- Foot of a desktop robotic hand. It holds the controller and carries about 0.8 kg of hand and motors. Used indoors by students; 100 a year.
- Datum: centre of the base's underside, y to the back.
- Above: a frame, 90 x 112 mm with 9 mm corner radii, its underside at z = 49. At x = ±38, y = ±49 it has 2.8 mm pilot holes for 3.5 x 16 thread-forming screws, each in a 45-degree conical recess 9.3 mm wide at its mouth.
- Inside: a controller board, 101.6 x 53.3 x 1.6 mm, with 3.2 mm holes at (-24.1, 38.0), (24.2, 36.8), (24.2, -38.2) and (-24.1, -44.5). With its shield and plugs it stands 31 mm high from its underside, and the leads need room to bend above that.
- USB and power plugs enter at the back; cables leave at the front and on the left.
- Four stick-on feet, 10 mm across, go underneath.

The board needs a flat floor and open sides, and the frame needs four firm points. So the base is a 5 mm floor with a 13 mm square leg in each corner, filament printed in ABS, standing on its floor.

The frame's screws must come from below. Each leg has a 7.2 mm bore that ends 6 mm under its top, so a 16 mm screw reaches 10 mm into the frame. The thinnest wall beside the bore is 2.4 mm. A column of support carries the screw seat during printing.

A cone 9 mm wide and 1.6 mm high on each leg enters the frame's recess. It centres the frame and takes side loads off the screws.

Four 6 mm bosses lift the board to z = 9, which leaves 4 mm under it for its soldered pins. The stack then ends at z = 40 and leaves 9 mm for the leads. The bosses have 1.75 mm pilot holes for 2.2 mm screws.

The part in CadQuery (millimetres):

```python
"""Base."""

import cadquery as cq

STAND_W = 90
STAND_D = 112  # long enough for the controller
CORNER_R = 9
CORNER_INSET = 7
FOOT_H = 3
FLOOR_T, BOSS_D = 5, 6
LEG_W, INNER_R = 13, 3
LEG_WEB = 6  # under the head of the leg screw
FRAME_Z = 52  # this and MEGA_Z are heights from the table; the base's underside, z = 0, stands FOOT_H above it
SPIGOT_D, SPIGOT_H = 9, 1.6  # these cones locate the frame on the legs
LEAD_IN = 0.5
CLEAR_35 = 3.9
PILOT_22 = 1.75
HEAD_ROOM_35 = 7.2
MEGA_W = 53.3
MEGA_Z = 12
MEGA_BACK_Y = 52
MEGA_HOLES = [(13.97, 2.54), (15.24, 50.8), (90.17, 50.8), (96.52, 2.54)]
CORNER_PITCH = (STAND_W - 2 * CORNER_INSET, STAND_D - 2 * CORNER_INSET)

height = FRAME_Z - FOOT_H
bosses = [(v - MEGA_W / 2, MEGA_BACK_Y - u) for u, v in MEGA_HOLES]

legs = (
    cq.Workplane("XY")
    .rarray(STAND_W, STAND_D, 2, 2)
    .rect(2 * LEG_W, 2 * LEG_W)
    .extrude(height)
    .edges("|Z")
    .fillet(INNER_R)
    .intersect(
        cq.Workplane("XY")
        .rect(STAND_W, STAND_D)
        .extrude(height)
        .edges("|Z")
        .fillet(CORNER_R)
    )
)
spigot = cq.Solid.makeCone(SPIGOT_D / 2, SPIGOT_D / 2 - SPIGOT_H, SPIGOT_H)
spigots = (
    cq.Workplane("XY", origin=(0, 0, height))
    .rarray(*CORNER_PITCH, 2, 2)
    .eachpoint(lambda loc: spigot.moved(loc), True)
)

base = (
    cq.Workplane("XY")
    .rect(STAND_W, STAND_D)
    .extrude(FLOOR_T)
    .edges("|Z")
    .fillet(CORNER_R)
    .union(legs)
    .faces("<Z")
    .edges()
    .chamfer(LEAD_IN)
    .union(spigots)
)
base = (
    base.rarray(*CORNER_PITCH, 2, 2)
    .circle(HEAD_ROOM_35 / 2)
    .cutBlind(height - LEG_WEB)
    .rarray(*CORNER_PITCH, 2, 2)
    .circle(CLEAR_35 / 2)
    .cutThruAll()
)
# hole pattern of the Arduino Mega 2560
base = (
    base.pushPoints(bosses)
    .circle(BOSS_D / 2)
    .extrude(MEGA_Z - FOOT_H)
    .pushPoints(bosses)
    .circle(PILOT_22 / 2)
    .cutThruAll()
)

result = base
```
